Two of these hold a dust duct clear of the floor beneath a machine, 20 a year in all. Each hangs under a 60 mm wide beam whose underside has two T-slots for M6 nuts, 15 mm either side of the beam's middle. The duct runs parallel to the beam, 230 mm in front of that middle, with its axis 76 mm above the level of the beam's underside. It is held by a pipe clip whose boss ends at that level and has an M6 thread pointing down. Allow 150 N downward at the clip, for the duct, its hoses and someone tugging on them. The place is dusty and gets kicked.

The support is a cantilever: 150 N acts 215 mm in front of the nearer beam screw, a moment of 32,000 N mm. A length of 30 × 30 profile in 6063 has a section modulus of about 2,000 mm³, so it sees 16 MPa.

Its flat top meets both the beam's underside and the clip's boss, so nothing needs a packer. Three 6.6 mm holes go straight down through it, at 20, 235 and 265 mm from the front end. The first takes the clip's screw and the others the two beam slots. The holes come out in the profile's own slots, so the screws sit on wide washers that bridge them.

The length is 280 mm. The rear end reaches the beam's far edge and bears there when the front is pulled down, which leaves 150 × 260 / 45 = 870 N on the front screw at most.

CAD program (build123d, mm):

```python
"""Duct support. It is drawn along Z: the front end is at z = 0, and the top faces +Y."""

import math
from functools import cache
from build123d import *

Y = Vector(0, 1, 0)
Z = Vector(0, 0, 1)
SIDES = RIGHT, LEFT = -1, 1
UP = (Align.CENTER, Align.CENTER, Align.MIN)
PITCH = {3: 0.5, 4: 0.7, 5: 0.8, 6: 1, 8: 1.25, 10: 1.5}  # ISO metric coarse
TAP_DRILL = {3: 2.5, 4: 3.3, 5: 4.2, 6: 5, 8: 6.8, 10: 8.5}
CLEAR = {3: 3.4, 4: 4.5, 5: 5.5, 6: 6.6, 8: 9, 10: 11}
CELL = 30
HALF = CELL / 2
SLOT = [(4.1, 15), (4.1, 12.9), (8.25, 12.9), (8.25, 9.8), (4.45, 6)]  # half a slot, from the cell's middle
VOID = [(12.8, 15), (12.8, 10), (8.45, 10), (4.45, 6)]  # half the hollow between two cells
CORNER_VOID = (9.9, 13.3)
PROFILE_R = 2
CORE_THREAD = 18  # depth of M8 in a core
WIDTH = 1000
OUTSIDE = WIDTH / 2
RAIL_L = 980
CASTOR_H = 122
CASTOR_PLATE = (100, 50, 12)
RAIL_Z = CASTOR_H + CASTOR_PLATE[2]  # underside
BEAM_Z = RAIL_Z + CELL  # underside of the lower beam
POST_Z, POST_L = BEAM_Z + 2 * CELL, 620
POST_TOP = POST_Z + POST_L
UPRIGHT_L = 280
BRACE_SLOPE = 52
BRACE_FOOT = (-409, 374)  # where the middle of the front and the rear brace meets the rail
BRACE_L = [(abs(x) - CELL) / math.cos(math.radians(BRACE_SLOPE)) for x in BRACE_FOOT]
APEX_Z = 635
HEAD_Z = POST_TOP - CELL
ARM_Y = 365
ARM_FRONT, ARM_REAR = {RIGHT: -235, LEFT: -145}, 255
BRIDGE_FROM, BRIDGE_SCREWS = -295, 200
TOP_BEAM_L = 2 * (ARM_Y + CELL)
HOOD_POST_L = 164
BED_HALF = 376
MEMBER_T = 16
WYE_X = -230
SUPPORT_FRONT = -250


def at(point, z=Z, x=None):
    return Plane(origin=point, z_dir=z, x_dir=x).location


def plain(d, depth, along, points, sink=0):
    return [dict(at=tuple(p), along=tuple(along), d=d, depth=depth, countersink=sink) for p in points]


def tapped(size, depth, along, points):
    """A thread of that depth; the drill goes three pitches further."""
    return [dict(hole, tap=size, tap_depth=depth) for hole in plain(TAP_DRILL[size], depth + 3 * PITCH[size], along, points)]


def holes(table):
    """Drills a table of holes into the piece that is being built."""
    for hole in table:
        r, depth = hole.get("ream", hole["d"]) / 2, hole["depth"]
        with Locations(at(hole["at"], hole["along"])):
            Cylinder(r, depth, align=UP, mode=Mode.SUBTRACT)
            if "tap" in hole:
                Cylinder(hole["tap"] / 2, hole["tap_depth"], align=UP, mode=Mode.SUBTRACT)
            if hole["countersink"]:
                Cone(hole["countersink"] / 2, r, hole["countersink"] / 2 - r, align=UP, mode=Mode.SUBTRACT)


def cells(nx, ny):
    return [((i - (nx - 1) / 2) * CELL, (j - (ny - 1) / 2) * CELL) for i in range(nx) for j in range(ny)]


@cache
def profile_section(nx, ny):
    """T-slot profile of nx by ny cells: a slot in each outer face of a cell, and a core for M8."""
    both = lambda half: half + [(-u, v) for u, v in half[::-1]]
    square = lambda a, b: [(a, a), (b, a), (b, b), (a, b)]
    with BuildSketch() as section:
        RectangleRounded(nx * CELL, ny * CELL, PROFILE_R)
        for x, y in cells(nx, ny):
            outer = [(x + u * CELL, y + v * CELL) not in cells(nx, ny) for u, v in ((0, 1), (-1, 0), (0, -1), (1, 0))]
            for k in range(4):
                with Locations(Pos(x, y) * Rot(0, 0, 90 * k)):
                    Polygon(*both(SLOT if outer[k] else VOID)[::-1], align=None, mode=Mode.SUBTRACT)
                    if outer[k] == outer[k - 1]:
                        Polygon(*square(*CORNER_VOID if outer[k] else (SLOT[-1][1], HALF)), align=None, mode=Mode.SUBTRACT)
        with Locations(*cells(nx, ny)):
            Circle(TAP_DRILL[8] / 2, mode=Mode.SUBTRACT)
    return section.sketch


def cores(nx, ny, length):
    """M8 in every core, at both ends."""
    return tapped(8, CORE_THREAD, Z, [(x, y, 0) for x, y in cells(nx, ny)]) + tapped(8, CORE_THREAD, -Z, [(x, y, length) for x, y in cells(nx, ny)])


def across(nx, ny, places):
    """Holes for M6 through each row of slots, at these places along the profile."""
    return plain(CLEAR[6], ny * CELL + 1, -Y, [(x, ny * HALF, z) for x, _ in cells(nx, 1) for z in places])


ARM_SLOTS = (ARM_Y - HALF, ARM_Y + HALF)
HEAD_SLOTS = (HEAD_Z - HALF, HEAD_Z + HALF)
HEAD_SCREWS = [s * y for s in SIDES for y in (*ARM_SLOTS, BRIDGE_SCREWS)]
SUPPORT_L = CELL - SUPPORT_FRONT
RIB_L = 2 * (BED_HALF - MEMBER_T)
PROFILES = {  # cells across, cells high, length, holes
    "Base rail": (1, 1, RAIL_L, []),
    "Lower beam": (2, 2, WIDTH, cores(2, 2, WIDTH)),
    "Post": (2, 2, POST_L, across(2, 2, [z - POST_Z for z in HEAD_SLOTS])),
    "Upright": (2, 1, UPRIGHT_L, across(2, 1, [z - POST_TOP + UPRIGHT_L for z in (APEX_Z, *HEAD_SLOTS)])),
    "Front brace": (1, 1, BRACE_L[0], []),
    "Rear brace": (1, 1, BRACE_L[1], []),
    "Cross bar": (1, 1, WIDTH, []),
    "Duct support": (1, 1, SUPPORT_L, across(1, 1, [x - SUPPORT_FRONT for x in (WYE_X, -HALF, HALF)])),
    "Head beam": (2, 2, WIDTH, cores(2, 2, WIDTH) + across(2, 2, [OUTSIDE + y for y in HEAD_SCREWS])),
    "Right arm": (2, 1, ARM_REAR - ARM_FRONT[RIGHT], []),
    "Left arm": (2, 1, ARM_REAR - ARM_FRONT[LEFT], []),
    "Bridge beam": (3, 1, ARM_Y - CELL - BRIDGE_FROM, []),
    "Top beam": (2, 1, TOP_BEAM_L, across(2, 1, [TOP_BEAM_L / 2 + s * ARM_SLOTS[0] for s in SIDES])),
    "Hood post": (1, 1, HOOD_POST_L, []),
    "Bed rib": (1, 1, RIB_L, cores(1, 1, RIB_L)),
    "Hood bar": (1, 1, 2 * BED_HALF, cores(1, 1, 2 * BED_HALF)),
}


def profile(name):
    nx, ny, length, table = PROFILES[name]
    with BuildPart() as bar:
        extrude(profile_section(nx, ny), amount=length, dir=Z)
        holes(table)
    return bar.part


@cache
def make_duct_support():
    return profile("Duct support")


result = make_duct_support()
```
